Close the forward end of an electronics housing that dives to 300 m (3.0 MPa) in salt water. The cap also carries a tool shelf. Datum: the tube's axis and end face.

- Tube: 114.3 mm outside, seal bore 100.4 mm down to 24 mm, with a 5 mm lead-in. Six M3 threads on a 108 mm circle, one of them straight above the axis.
- Seals: 95 x 3 mm O-rings, two for safety.
- Shelf: a flange on the outer face, x = ±42, from 7 below the axis to 35 above. Two M5 screws at x = ±28, 23 above. They enter 7 mm deep and hold a 1.5 kg tool.
- An M10 vent plug, 14 mm across flats, must stay reachable with the shelf on.
- A 16 mm zinc anode on an M4 screw that enters 7 mm deep.
- The cap must come off after months in the sea.
- 120 a year.

At 300 m the sea pushes on the cap with 24 kN, but inward, so the six M3 screws only hold it in place. The floor takes the pressure. It is 14 mm thick over an 84 mm hollow, and its bending stress is about 1.24 x 3.0 x (42 / 14)² = 33.5 MPa.

The thickness also serves the shelf's screws. Their holes are drilled 10.4 mm deep and must not break through, and 3.6 mm remains.

I turn the cap from 4 1/2 inch 6061 bar. The spigot is 20 mm long and 0.12 mm under the bore, with two grooves 4 mm wide and 2.5 mm deep that squeeze each ring by 0.5 mm. The vent and anode sit 19 mm below the axis, 30 mm to either side, clear of the shelf.

Two 2 mm steps under the rim take a lever, because O-rings stick. The six M3 screws are stainless and would seize in the aluminium tube, so their threads get anti-seize grease each time they go in. The cap is hard anodised, except for a spot under the anode. That is masked and stays bare, because the anode guards the cap only if zinc and aluminium touch.

The model, in OpenSCAD:

```openscad
// Bow cap. It carries the vent, an anode and the tool shelf, and no wire.

$fn = 96;
FINE = 360;  // facets of the large turned faces
eps = 0.01;

PITCH = [[4, 0.7], [5, 0.8]];
CLEAR_3 = 3.4;
MAIN_Z = 145;
MAIN_OD = 114.3;
MAIN_SEAT = 100.4;
MAIN_CIRCLE = 108;
MAIN_SCREWS = 6;
FLANGE_T = 12;
SPIGOT_L = 20;
SPIGOT_PLAY = 0.12;
MAIN_HOLLOW = 84;
BOW_FLOOR = 14;
PRY_W = 3;  // two steps under the cap's rim take a lever
PRY_DEPTH = 2;
GROOVE_W = 4;
GROOVE_DEPTH = 2.5;
GROOVES = [7, 13];
PORT_D = 10;
BOW_VENT = [30, -19];
BOW_ANODE = [-30, -19];
BUTTON_THREAD = 8;
SHELF_Z = 138;
SHELF_SCREW_X = 28;
SHELF_SCREW_H = 30;
SHELF_THREAD = 8;

// Revolves (radius, z) corners about z.
module turned(corners) {
    rotate_extrude($fn = FINE) polygon(corners);
}

// A hole down from z = 0.
module bore(d, depth) {
    translate([0, 0, -depth]) cylinder(d = d, h = depth + eps);
}

// A blind thread, with its core drilled three pitches deeper.
module tapped(d, depth) {
    pitch = lookup(d, PITCH);
    bore(d, depth);
    bore(d - pitch, depth + 3 * pitch);
}

function spigot_nose(seat, length) =
    let (spigot = (seat - SPIGOT_PLAY) / 2)
    [[spigot - 0.5, -length], [spigot, 1.5 - length]];

// (radius, z) from the spigot's end to the outer face; the flange meets the tube at z = 0.
function cap_outside(outside, seat) =
    let (nose = spigot_nose(seat, SPIGOT_L))
    concat(nose, [
        [nose[1][0], 0],
        [outside / 2, 0],
        [outside / 2, FLANGE_T - 0.3],
        [outside / 2 - 0.3, FLANGE_T]
    ]);

// A spigot's two O-ring grooves.
module ring_grooves(seat) {
    for (z = GROOVES)
        turned([
            [seat / 2 - GROOVE_DEPTH, -z - GROOVE_W / 2],
            [seat / 2, -z - GROOVE_W / 2],
            [seat / 2, -z + GROOVE_W / 2],
            [seat / 2 - GROOVE_DEPTH, -z + GROOVE_W / 2]
        ]);
}

module bow_cap() {
    difference() {
        turned(concat(
            [
                [0, FLANGE_T - BOW_FLOOR],
                [MAIN_HOLLOW / 2, FLANGE_T - BOW_FLOOR],
                [MAIN_HOLLOW / 2, -SPIGOT_L]
            ],
            cap_outside(MAIN_OD, MAIN_SEAT),
            [[0, FLANGE_T]]
        ));

        ring_grooves(MAIN_SEAT);

        for (k = [0 : MAIN_SCREWS - 1])
            rotate([0, 0, (180 + 360 * k) / MAIN_SCREWS])
                translate([MAIN_CIRCLE / 2, 0, FLANGE_T])
                    bore(CLEAR_3, FLANGE_T + eps);

        translate([BOW_VENT[0], BOW_VENT[1], FLANGE_T])
            bore(PORT_D, BOW_FLOOR + eps);

        for (side = [1, -1])
            translate([side * MAIN_OD / 2 - PRY_W, -MAIN_OD / 2, -eps])
                cube([2 * PRY_W, MAIN_OD, PRY_DEPTH + eps]);

        translate([BOW_ANODE[0], BOW_ANODE[1], FLANGE_T])
            tapped(4, BUTTON_THREAD);

        for (side = [1, -1])
            translate([side * SHELF_SCREW_X, SHELF_Z + SHELF_SCREW_H - MAIN_Z, FLANGE_T])
                tapped(5, SHELF_THREAD);
    }
}

bow_cap();
```
